- Parks a robot's teach pendant on the outside of a machine wall, so that it lifts off with two hands and can't tip out.
- Pendant: 1.6 kg, 230 wide, 172 high, 80 mm deep. Datum: the middle of its lower rear edge.
- Its back has two upright channels, from 60 to 70 mm either side of the middle and 30 mm deep. An 8 mm bar crosses each, 140 mm up and 16 mm in from the back.
- Outside each channel is a grip. An enabling switch stands 4 mm out from the back of each, 83 to 99 mm from the middle and 51 to 121 mm up, and must not touch the wall.
- Its cable leaves the bottom 82 mm to the left of the middle and must hang free.
- Wall: 1.5 mm sheet over an upright profile post. The post's slot takes M6 nuts and runs 47.5 mm to the right of the pendant's middle.
- Dry factory hall, daily handling and knocks. 25 a year.

The pendant needs support from below and something to stop it tipping forward. One folded piece of 1.9 mm steel does both, laser-cut and painted; at 25 a year a mould wouldn't pay.

- The back is 130 mm wide between the cheeks. Above and below them it is 128 mm, like the top edge and the shelf, so the blank's inner corners stay 1 mm clear of the cheeks' bends. The shelf ends 18 mm short of the cable's centre.
- The shelf carries the weight. Its lip stands 12 mm above the back's lower edge and about 4 mm in front of the pendant.
- Two cheeks, 34 mm deep, stand in the pendant's channels. Their outer faces are 137.6 mm apart, which leaves 1.2 mm to each grip.
- A 9 mm slot, open at the top of each cheek, takes the 8 mm bar. The pendant must rise before it can come forward. The slots hold its back 6 mm off the wall, which leaves 2 mm behind the enabling switches.
- Both 6.6 mm holes lie on the post's slot line, 130 mm apart, so the post carries the weight. The back reaches 90 mm past the post to the left, and there a push or a knock bears on the thin wall sheet.
- The top edge is bent forward by 45°.
- Hands pass here daily, and sharp laser-cut edges and square corners can cut them. So the free corners of the lip, the top edge and the cheeks, with the mouths of the slots, are rounded to 3 mm. The blank is brushed before folding, which breaks the edges of its outline and slots by 0.2 mm.

The model, in build123d:

```python
"""Pendant holder. Its cheeks stand in the channels beside the pendant's grips, and their slots take the hanging bars.

The origin is on the wall, at the middle of the back's lower edge: 6 mm behind the pendant's datum and 1.9 mm above it. x points right, y up and z away from the wall.
"""

import math
from collections import namedtuple
from build123d import *

Z = Vector(0, 0, 1)
SHEET = 1.9
BRUSH_BREAK = 0.2
PITCH = {3: 0.5, 4: 0.7, 5: 0.8, 6: 1, 8: 1.25, 10: 1.5, 16: 2}  # ISO metric coarse
CLEAR = {3: 3.4, 4: 4.5, 5: 5.5, 6: 6.6, 8: 9, 10: 11}
MODULE = 45
HALF = MODULE / 2
CELL_W = 1090
Holes = namedtuple("Holes", "at way d depth kind blind sink", defaults=("drill", False, 0))  # kind: drill, tap or ream


def polar(r, angle, x=0):
    return (x + r * math.cos(math.radians(angle)), r * math.sin(math.radians(angle)))


def level(points, z):
    return [(*p, z) for p in points]


def drill(*tables):
    """Cuts rows of holes from the part being built. A blind thread has three pitches of core hole under it."""
    tools = []
    for h in tables:
        for p in h.at:
            plane = Plane(origin=p, z_dir=h.way)
            tools.append(Solid.make_cylinder(h.d / 2, h.depth, plane))
            if h.kind == "tap" and h.blind:
                tools.append(Solid.make_cylinder((h.d - PITCH[h.d]) / 2, h.depth + 3 * PITCH[h.d], plane))
            if h.kind != "tap" and h.blind:
                tools.append(Solid.make_cone(h.d / 2, 0, 0.3 * h.d, plane.offset(h.depth)))
            if h.sink:
                tools.append(Solid.make_cone(h.sink / 2, h.d / 2, (h.sink - h.d) / 2, plane))
    if tools:
        add(tools, mode=Mode.SUBTRACT)


def outline(points, radius=0):
    """A polygon with rounded corners."""
    area = sum(a[0] * b[1] - a[1] * b[0] for a, b in zip(points, [*points[1:], points[0]]))
    with BuildSketch() as sketch:
        Polygon(*(points if area > 0 else points[::-1]), align=None)
        if radius:
            fillet(sketch.vertices(), radius)
    return sketch.sketch


def egg(r0, r1, length):
    """Two circles on the x axis and their tangents."""
    lean = math.degrees(math.acos((r0 - r1) / length))
    with BuildSketch() as sketch:
        with BuildLine():
            ThreePointArc(polar(r0, lean), (-r0, 0), polar(r0, -lean))
            Line(polar(r0, -lean), polar(r1, -lean, length))
            ThreePointArc(polar(r1, -lean, length), (length + r1, 0), polar(r1, lean, length))
            Line(polar(r1, lean, length), polar(r0, lean))
        make_face()
    return sketch.sketch


def span(size, middle=0):
    return (middle - size / 2, middle + size / 2)


def flange(a, b, t, *legs, up=Z):
    """Bends and flanges on the edge a to b of a sheet's underside, with the sheet on the left. legs: (angle, flat length); the inner radius is t."""
    edge, up = Vector(b) - Vector(a), Vector(up)
    at, out, under, over = Vector(a), edge.cross(up).normalized(), [], []
    for angle, length in legs:
        centre, axis = at + up * (2 * t if angle > 0 else -t), Axis((0, 0, 0), out.cross(up))
        for side, start in ((under, at), (over, at + up * t)):
            arc = [centre + (start - centre).rotate(axis, angle * f) for f in (0, 0.5, 1)]
            side += [Edge.make_three_point_arc(*arc), Edge.make_line(arc[2], arc[2] + out.rotate(axis, angle) * length)]
        at, out, up = under[-1] @ 1, out.rotate(axis, angle), up.rotate(axis, angle)
    ends = [Edge.make_line(under[0] @ 0, over[0] @ 0), Edge.make_line(under[-1] @ 1, over[-1] @ 1)]
    return Solid.extrude(Face(Wire(under + over + ends)), edge)


def oblong(x, y):
    return [(x[0], y[0]), (x[1], y[0]), (x[1], y[1]), (x[0], y[1])]


def through(points, d, t, kind="drill"):
    """Holes through a plate that lies on z = 0."""
    return Holes(level(points, t), -Z, d, t, kind)


def brushed(folded):
    """A folded piece with its cut edges broken: the blank goes through the brushing machine between laser and brake."""
    with BuildPart() as part:
        add(folded)
        flats = part.faces().filter_by(GeomType.PLANE)
        cut = [edge for face in flats if face.area < 2 * face.outer_wire().length for edge in face.edges()]
        chamfer([edge for face in flats if face.area >= 2 * face.outer_wire().length for edge in face.outer_wire().edges() if edge in cut], BRUSH_BREAK)
    return part.part


HOLDER_Y = 1020
HOLDER_W = 130
HOLDER_END_W = 128  # above and below the cheeks: the blank's inner corners stay clear of the cheeks' bends
HOLDER_CORNER = 3
HOLDER_H = 195
HOLDER_SHELF = 84
HOLDER_HOLES = [(CELL_W - HALF - HOLDER_Y, v) for v in (40, 170)]
PENDANT_OFF = 6
PENDANT_BAR, HOLDER_CHEEK = (140, 16, 8), ((10, 152), 34)  # height, depth and diameter of its hanging bars; span and depth of the cheeks

(y0, y1), depth = HOLDER_CHEEK
y, z, d = PENDANT_BAR
with BuildPart() as part:
    extrude(outline(oblong(span(HOLDER_END_W), (0, HOLDER_H))), SHEET)
    extrude(outline(oblong(span(HOLDER_W), (y0, y1))), SHEET)
    add(flange((-HOLDER_END_W / 2, 0, 0), (HOLDER_END_W / 2, 0, 0), SHEET, (90, HOLDER_SHELF), (90, 12)))
    add(flange((HOLDER_END_W / 2, HOLDER_H, 0), (-HOLDER_END_W / 2, HOLDER_H, 0), SHEET, (45, 26)))
    for a, b in (((HOLDER_W / 2, y0, 0), (HOLDER_W / 2, y1, 0)), ((-HOLDER_W / 2, y1, 0), (-HOLDER_W / 2, y0, 0))):
        add(flange(a, b, SHEET, (90, depth - 2 * SHEET)))
    extrude(Plane.YZ * Pos(y - SHEET - 1, z + PENDANT_OFF) * egg(d / 2 + 0.5, d / 2 + 0.5, 30), HOLDER_W, both=True, mode=Mode.SUBTRACT)
    # The free corners are the short edges off the back, but for those where the slots' round ends begin
    short = [edge for edge in part.edges().filter_by(GeomType.LINE) if abs(edge.length - SHEET) < 0.01 and edge.center().Z > SHEET]
    fillet([edge for edge in short if abs(edge.center().Y - (y - SHEET - 1)) > 1], HOLDER_CORNER)
    drill(through(HOLDER_HOLES, CLEAR[6], SHEET))

result = brushed(part.part)
```
